At the turning end of a vacuum coupling, a loose bolt ring sits round a fixed neck. We need the piece that joins this neck to the bellows and keeps the ring off the folds. Measure from the mating face.

The neck is 304L, 63.5 mm outside and 60.2 mm inside, and ends at 25 mm. The ring weighs 0.7 kg and has a 64.5 mm bore with a 0.5 mm chamfer at the back. Its back lies at 17.5 mm when clamped, and it may slide back 1 to 3 mm. The bellows brings a 316L cuff, 57.3 mm outside and 0.135 mm thick, that can be flared to 58.2 mm. The cuff's edge lies at 29.75 mm, and it is straight to 32.5 mm.

Spanner heads leave 72 mm of diameter free. Both joints are made from inside, vacuum-tight, for a 500 N pull and 250 °C bakes. Make 400 a year.

Three neighbours meet here, and each sets one surface. The collar is turned from 304L, the same steel as the neck.

Its back face stands 19.5 mm from the mating face, so the ring slides 2 mm and stops. At 68 mm outside it overlaps the ring's chamfered bore by about 1 mm all round and still leaves 2 mm for a spanner head.

The neck enters a 63.6 mm socket, 5.5 mm deep, and stands on a ledge at 25 mm. The hole beyond is 58.2 mm, narrower than the neck's bore, so a small step shows inside and the weld runs in that corner. The ledge's inner edge is rounded to 0.5 mm. The socket stays open to air at the back and traps no gas.

Towards the bellows the wall thins to a lip of 59 mm. The cuff passes a 57.4 mm seat and flares onto a cone, where the lip is 0.4 mm thick, thin enough to melt together with the foil.

CAD program (build123d, mm):

```python
"""Weld collar."""

from build123d import *

LENGTH = 122.5  # between the mating faces, bellows free and bolt ring drawn up
EDGE_BREAK = 0.2
SLIP = 0.1  # play of a spigot in the seat that it is welded into
FLANGE_T = 17.5
RING_DROP = 2  # unbolted, the ring slides back this far onto the weld collar, which keeps it off the bellows
BELLOWS_ID = 57
PITCH = 8.6
FOLDS = 7
PLY = 0.15
FORMED_L, TRIM = (FOLDS + 1) * PITCH, 2.9  # a spare half fold is trimmed off each end, and its root is left as a straight cuff
BELLOWS_Z = (LENGTH - FORMED_L) / 2
CUFF_Z = BELLOWS_Z + TRIM  # from a mating face to the cuff's welded edge
TUBE_D = 63.5
SEAT_D, SEAT_L, SEAT_CHAMFER = BELLOWS_ID + 2 * PLY + SLIP, 1.6, 0.3
FLARE_D, FLARE_L = SEAT_D + 0.8, 1
LIP_D, LIP_L = FLARE_D + 0.8, 4  # three foils thick at the weld
SEAT = [(SEAT_D / 2 + SEAT_CHAMFER, 0), (SEAT_D / 2, -SEAT_CHAMFER), (SEAT_D / 2, -SEAT_L), (FLARE_D / 2, -SEAT_L - FLARE_L)]
LIP_Z = CUFF_Z + FLARE_L + SEAT_L  # from a mating face to the lip's end
LEDGE_Z, LEDGE_R = 25, 0.5  # from a mating face to the step in the bore
LEDGE_DEPTH = LIP_Z - LEDGE_Z
LIP = [(FLARE_D / 2, -LEDGE_DEPTH), *reversed(SEAT), (LIP_D / 2, 0), (LIP_D / 2, -LIP_L)]  # its end is z = 0 and looks up
COLLAR_D, SOCKET_D, COLLAR_L = 68, TUBE_D + SLIP, LIP_Z - FLANGE_T - RING_DROP


def stepped(depth, steps, bore):
    """The points (r, z) of a stepped neck, from the depth at which it starts round to the end of its bore."""
    points = []
    for d, end in steps:
        points += [(d / 2, -depth), (d / 2, -end)]
        depth = end
    return [*points, (bore / 2, -depth)]


def corner(section, point):
    return section.vertices().sort_by_distance(point)[0]


outside = stepped(LIP_L, [(COLLAR_D, COLLAR_L)], SOCKET_D)
with BuildPart() as collar:
    with BuildSketch(Plane.XZ) as section:
        Polygon(*LIP, *outside, (SOCKET_D / 2, -LEDGE_DEPTH), align=None)
        chamfer([corner(section, point) for point in outside], EDGE_BREAK)
        fillet(corner(section, LIP[0]), LEDGE_R)
    revolve(axis=Axis.Z)

result = collar.part
```
